This is the fixed foot of a 226 kg robot arm; it carries the turning turret and houses cables and electronics in dusty shops, and 1,200 are needed a year. Measured from floor and slew axis, with the arm facing −y, it takes M16 floor bolts at (0, −245) and (±190, 210), the rear two with 35 mm locating sleeves; a bearing ring of 90 mm bore at height 137, with ten M8 screws and two 8 mm dowels on a 112 mm circle; a 20 mm stop pin at (0, −200); M16 eyebolts at (±198, 0); a 60 mm cable sleeve on the axis; a 2 mm bottom plate; and a 280 × 148 mm connector plate, centred at (0, 338, 132) and facing back and up at 45°. It bears 2,000 Nm of tipping and 900 Nm of slewing, while the turret sweeps a 227 mm radius between heights 150 and 230.

The base needs stiffness, a closed room for the cables and many seats in one piece, so it is a hollow ductile iron casting with 8 mm walls. It is poured upside down round one core, then milled, bored and drilled.

- Only three feet touch the floor, so it can't rock. The skirt's rim stays 11 mm up, and the bottom plate's seats 7 mm, which leaves the plate 5 mm off the floor.
- Tipping sideways, one rear bolt takes 2,000 / 0.351 = 5.7 kN. The feet are 34 mm thick under the washers, and ledges run from them into the skirt.
- A 5 mm high spigot centres the bearing ring.
- The connector tower stands behind the turret. Its front is hollowed to a radius of about 260 mm, some 30 mm clear of the sweep.
- Eyebolts seat on their collars at height 78, in threads 30 mm deep. The ring of a DIN 580 M16 eyebolt is 63 mm across, and in a 50 mm pocket it would jam on the inner edge, some 15 mm before the collar seats. So the pockets are 70 mm wide, which leaves the ring 3.5 mm all round, and the bosses round them have a radius of 47 mm, which keeps at least 8 mm of wall toward the cable room.

The part in FreeCAD (millimetres):

```python
"""Base."""

import math
import FreeCAD as App
import Part
from FreeCAD import Vector

STOCK, DRAFT, LEAD_IN = 3, 2, 0.5  # machining stock and draft of castings; chamfer of seats and shaft ends
SLIP = 0.03
PITCH = {3: 0.5, 4: 0.7, 5: 0.8, 6: 1, 8: 1.25, 10: 1.5, 12: 1.75, 16: 2}
CLEAR = {3: 3.4, 4: 4.5, 5: 5.5, 6: 6.6, 8: 9, 10: 11, 12: 13}
SINK = {3: 6.5, 4: 8, 5: 10, 6: 11, 8: 15}
NOTCH = 4  # each joint has a notch in both its links: a gauge blade drops into the pair at zero, where the turn counter is set


def polar(radius, angle, about=(0, 0)):
    return (about[0] + radius * math.cos(math.radians(angle)), about[1] + radius * math.sin(math.radians(angle)))


def ring(radius, count, start=0, about=(0, 0)):
    return [polar(radius, start + 360 * k / count, about) for k in range(count)]


def corners(x, y, *radius, about=(0, 0)):
    return [(about[0] + i * x, about[1] + j * y, *radius) for i, j in ((1, 1), (-1, 1), (-1, -1), (1, -1))]


def inset(discs, by):
    return [(x, y, r - by) for x, y, r in discs]


XY = App.Placement()

BASE_R, SKIRT_FOOT, SKIRT_RIM, SKIRT_TOP, BASE_TOP, BASE_WALL = 225, 7, 11, 88, 132, 8
TOWER_HALF, TOWER_TOP, TOWER_BACK, TOWER_SWEEP = 168, 195, 400, 262
SKIRT = [(0, 0, BASE_R), (TOWER_HALF - 26, 210, 30), (26 - TOWER_HALF, 210, 30)]
TOWER = [(s * (TOWER_HALF - 24), y, 24) for s in (1, -1) for y in (190, TOWER_BACK - 24)]
FEET, FOOT_TOP = [(0, -245), (190, 210), (-190, 210)], 34
LIFT_HOLES, LIFT_BOSS, STOP_PIN = ring(198, 2), 36, (0, -200)
LIFT_SEAT, LIFT_THREAD = 78, 30  # for eyebolts DIN 580 M16, which seat on their collars
SLOPE = App.Placement(Vector(0, 338, 132), App.Rotation(Vector(-1, 0, 0), Vector(0, -1, 1), Vector(0, 1, 1), "ZXY"))  # seat of the connector plate
PLATE, WINDOW = corners(128, 62, 12), corners(110, 44, 12)
PLATE_BOLTS = [(x, y) for x in (-130, 0, 130) for y in (-65, 65)]
BOTTOM_BOLTS = [*(polar(208, a) for a in (-20, -68, -112, -160)), *((s * x, y) for s in (1, -1) for x, y in ((182, 118), (152, 270), (148, 380)))]
EARTH_LUG = (108, -10)
EARTH_SEAT = -7
SLEW_RING = 137
SLEW_HOLES = ring(56, 12)
SLEW_DOWELS, SLEW_INNER = SLEW_HOLES[::6], SLEW_HOLES[1:6] + SLEW_HOLES[7:]
NECK_R = 118


def tangents(discs):
    """The arcs of a band stretched round discs (x, y, r): x, y, r, first and last angle."""
    outmost = [max(discs, key=lambda d: d[0] * math.cos(a) + d[1] * math.sin(a) + d[2]) for a in (math.radians(k / 2 + 0.2) for k in range(720))]
    rim = [d for k, d in enumerate(outmost) if d != outmost[k - 1]]
    turns = [math.degrees(math.atan2(b[1] - a[1], b[0] - a[0]) - math.acos((a[2] - b[2]) / math.dist(a[:2], b[:2]))) for a, b in zip(rim, rim[1:] + rim[:1])]
    return [(*d, turns[k - 1], turns[k - 1] + (turns[k] - turns[k - 1]) % 360) for k, d in enumerate(rim)]


def band(discs, z=0):
    """That band as a wire at height z."""
    if len(discs) == 1:
        x, y, r = discs[0]
        return Part.Wire([Part.makeCircle(r, Vector(x, y, z))])
    arcs = [[Vector(*polar(r, a, (x, y)), z) for a in (a0, (a0 + a1) / 2, a1)] for x, y, r, a0, a1 in tangents(discs)]
    edges = []
    for arc, after in zip(arcs, arcs[1:] + arcs[:1]):
        edges += [Part.Arc(*arc).toShape(), Part.LineSegment(arc[2], after[0]).toShape()]
    return Part.Wire(edges)


def pad(plane, discs, foot, top, edge=0, draft=DRAFT):
    """A boss on the band round the discs, drafted from foot to top, its top edge rounded."""
    if draft:
        solid = Part.makeLoft([band(discs, foot), band(inset(discs, abs(top - foot) * math.tan(math.radians(draft))), top)], True, True)
    else:
        solid = Part.Face(band(discs, foot)).extrude(Vector(0, 0, top - foot))
    if edge:
        solid = solid.makeFillet(edge, [e for e in solid.Edges if abs(e.CenterOfMass.z - top) < 0.01])
    return solid.transformed(plane.toMatrix())


def spun(points):
    """A solid of revolution about z through (radius, z)."""
    profile = [Vector(r, 0, z) for r, z in points]
    face = Part.Face(Part.makePolygon(profile + profile[:1]))
    return face.revolve(Vector(0, 0, 0), Vector(0, 0, 1), 360)


POINT = math.tan(math.radians(20))


def sunk(plane, spots, top, floor, section):
    """Round tools at the spots, from the radius and depth along the wall."""
    way = math.copysign(1, floor - top)
    tool = spun([(0, top), *((r, top + way * z) for r, z in section)])
    return [tool.translated(Vector(x, y, 0)).transformed(plane.toMatrix()) for x, y in spots]


def facing(plane, discs, level, side=1):
    return [pad(plane, discs, level, level + side * (STOCK + 1), draft=0)]


def pocket(plane, discs, top, floor):
    return [pad(plane, discs, floor, top, draft=0)]


def bore(plane, spots, d, top, floor):
    r, deep = d / 2, abs(top - floor)
    return sunk(plane, spots, top, floor, [(r, 0), (r, deep), (0, deep)])


def seat(plane, spots, d, top, floor):
    """An H7 bore with a lead-in."""
    r, deep = d / 2, abs(top - floor)
    return sunk(plane, spots, top, floor, [(r + LEAD_IN, 0), (r, LEAD_IN), (r, deep), (0, deep)])


def drilled(plane, spots, d, top, floor):
    r, deep = d / 2, abs(top - floor)
    return sunk(plane, spots, top, floor, [(r, 0), (r, deep), (0, deep + r * POINT)])


def reamed(plane, spots, d, top, floor):
    r, deep = d / 2, abs(top - floor)
    return sunk(plane, spots, top, floor, [(r, 0), (r, deep), (r - 0.1, deep), (r - 0.1, deep + 1), (0, deep + 1 + (r - 0.1) * POINT)])


def tapped(plane, spots, d, top, floor, through=False):
    r, pitch = d / 2, PITCH[d]
    core, deep = r - pitch / 2, abs(top - floor) + 2 * pitch * through
    spare = (0.5 if through else 2) * pitch
    return sunk(plane, spots, top, floor, [(r, 0), (r, deep), (core, deep), (core, deep + spare), (0, deep + spare + core * POINT)])


def zero_notch(plane, start, end, top, floor):
    return pocket(plane, [(*start, NOTCH / 2), (*end, NOTCH / 2)], top, floor)


def spigot(d, pilot, top, floor):
    # a ring round a pilot
    return [spun([(pilot / 2, top), (pilot / 2, floor), (d / 2, floor), (d / 2, top)])]


def tower(wall):
    """The connector tower, or the room in it: hollowed in front for the turret's swing, sloped behind."""
    block = pad(XY, inset(TOWER, wall), SKIRT_RIM - wall, TOWER_TOP - wall)
    above = Part.makeBox(800, 800, 400, Vector(-400, -400, -2 - wall))
    block = block.cut(above.transformed(SLOPE.toMatrix()))
    block = block.cut(spun([(0, -9), (TOWER_SWEEP + wall - 7, -9), (TOWER_SWEEP + wall, TOWER_TOP + 1), (0, TOWER_TOP + 1)]))
    edges = [e for e in block.Edges if e.BoundBox.ZMax > 40 and not (e.CenterOfMass.y > TOWER_BACK - 30 and e.BoundBox.ZMin < 20)]
    return block.makeFillet(6, edges)


def cast_base():
    foot, wall = SKIRT_RIM, BASE_WALL
    duct = [(0, 60, 70), (60, 270, 30), (-60, 270, 30)]
    lug = pad(XY, [(-EARTH_LUG[0], 337, 14), (-TOWER_HALF, 337, 14)], TOWER_TOP, 100, draft=1.5)

    room = pad(XY, inset(SKIRT, wall), foot - wall, SKIRT_TOP - wall, 5)
    for solid in (
        spun([(0, 70), (BASE_R - 22, 70), (BASE_R - 22, SKIRT_TOP - wall - 1), (NECK_R - 6, BASE_TOP - 15), (0, BASE_TOP - 15)]),
        pad(XY, inset(duct, wall), 20, 114, 8),
        pad(XY, corners(TOWER_HALF - 32, 50, 22, about=(0, 225)), foot - wall, SKIRT_TOP - wall - 2, 5),
        tower(wall),
    ):
        room = room.fuse(solid).removeSplitter()
    for (x, y), radius, low in [*((b, 16, foot - wall - 1) for b in BOTTOM_BOLTS), *((h, 47, LIFT_BOSS) for h in LIFT_HOLES), (STOP_PIN, 25, 58)]:
        room = room.cut(pad(XY, [(x, y, radius), (1.15 * x, y + 0.15 * (y - TOWER_SWEEP * (y > TOWER_SWEEP)), radius)], TOWER_TOP, low, draft=1.5))
    room = room.cut([pad(XY, [(*spot, 35)], SKIRT_TOP, 0, draft=1.5) for spot in FEET])  # the rim goes round the feet

    solids = [
        spun([(0, 80), (BASE_R - 13, 80), (BASE_R - 13, SKIRT_TOP - 1), (NECK_R + 2, BASE_TOP - 5), (NECK_R - 4, BASE_TOP), (72, BASE_TOP), (70, SLEW_RING + STOCK), (49, SLEW_RING + STOCK), (48, SLEW_RING + 5 + STOCK), (0, SLEW_RING + 5 + STOCK)]),
        tower(0),
        pad(XY, duct, 20, 122, 14),
        pad(XY, corners(110, 8, 8, about=(0, 235)), 40, SKIRT_TOP),
        pad(SLOPE, inset(PLATE, -13), -8, STOCK, draft=45 + DRAFT),
    ]
    for x, y in FEET[1:]:  # ledges that run from the rear feet into the skirt and along the tower
        solids.append(pad(XY, [(x, y + 14, 27), (math.copysign(200, x), 20, 22), (math.copysign(150, x), y + 14, 27)], foot, FOOT_TOP - 2, 4))
    solids.append(pad(XY, inset(TOWER, -6), foot, 24, 4))
    solids.append(pad(XY, [(*FEET[0], 28), (0, -205, 36)], foot, FOOT_TOP - 2, 4))
    for spot in FEET:
        solids += [pad(XY, [(*spot, 23)], foot, -STOCK), pad(XY, [(*spot, 15.5)], FOOT_TOP - 4, FOOT_TOP + STOCK)]
    solids += [pad(XY, [(*spot, 9)], foot, SKIRT_FOOT - STOCK) for spot in BOTTOM_BOLTS]

    base = pad(XY, SKIRT, foot, SKIRT_TOP, 8)
    for solid in solids:
        base = base.fuse(solid).removeSplitter()
    base = base.cut(room.cut(lug))
    base = base.cut(pad(XY, [(0, 0, 37)], 100, 160))
    base = base.cut(pad(SLOPE, WINDOW, -12, 20, draft=0).cut(lug))
    return base.removeSplitter()


BASE_CUTS = [
    *(facing(XY, [(*foot, 24)], 0, -1) for foot in FEET),  # feet
    *(facing(XY, [(*bolt, 10)], SKIRT_FOOT, -1) for bolt in BOTTOM_BOLTS),  # seats of the bottom plate
    tapped(XY, BOTTOM_BOLTS, 6, SKIRT_FOOT, SKIRT_FOOT + 13),  # bottom plate screws
    drilled(XY, FEET, 18.5, 0, FOOT_TOP + STOCK + 1),  # floor bolts M16
    seat(XY, FEET[1:], 35, 0, 10),  # guide sleeves
    bore(XY, SLEW_INNER, SINK[8], BASE_TOP - 17, BASE_TOP - 13),  # heads of the wheel screws
    facing(XY, [(0, 0, 52)], SLEW_RING + 5),  # spigot
    spigot(150, 90 - SLIP, SLEW_RING + 6, SLEW_RING),  # main bearing seat
    drilled(XY, SLEW_INNER, CLEAR[8], SLEW_RING, BASE_TOP - 15),  # wheel screws
    reamed(XY, SLEW_DOWELS, 8, SLEW_RING, BASE_TOP - 16),  # wheel dowels
    bore(XY, FEET, 32, FOOT_TOP + STOCK + 1, FOOT_TOP),  # floor bolt washers
    bore(XY, LIFT_HOLES, 70, 110, LIFT_SEAT),  # lifting eye seats: the eyebolts' rings are 63 across
    tapped(XY, LIFT_HOLES, 16, LIFT_SEAT, LIFT_SEAT - LIFT_THREAD),  # lifting eyes
    zero_notch(XY, (NECK_R - 6, 0), (NECK_R + 6, 0), BASE_TOP + 1, BASE_TOP - 6),
    bore(XY, [STOP_PIN], 28, 100, 86),  # stop pin seat
    reamed(XY, [STOP_PIN], 20, 86, 56),  # stop pin
    facing(SLOPE, inset(PLATE, -6), 0),  # connector plate seat
    pocket(SLOPE, corners(8, 17, 7, about=(EARTH_LUG[0] - 1, EARTH_LUG[1] + 8)), STOCK + 1, EARTH_SEAT),  # earth lug
    tapped(SLOPE, PLATE_BOLTS, 6, 0, -10, through=True),  # connector plate screws
    tapped(SLOPE, [EARTH_LUG], 5, EARTH_SEAT, EARTH_SEAT - 9),  # earth screw
]

base = cast_base()
for tools in BASE_CUTS:
    base = base.cut(tools)

result = base.removeSplitter()
Part.show(result)
```
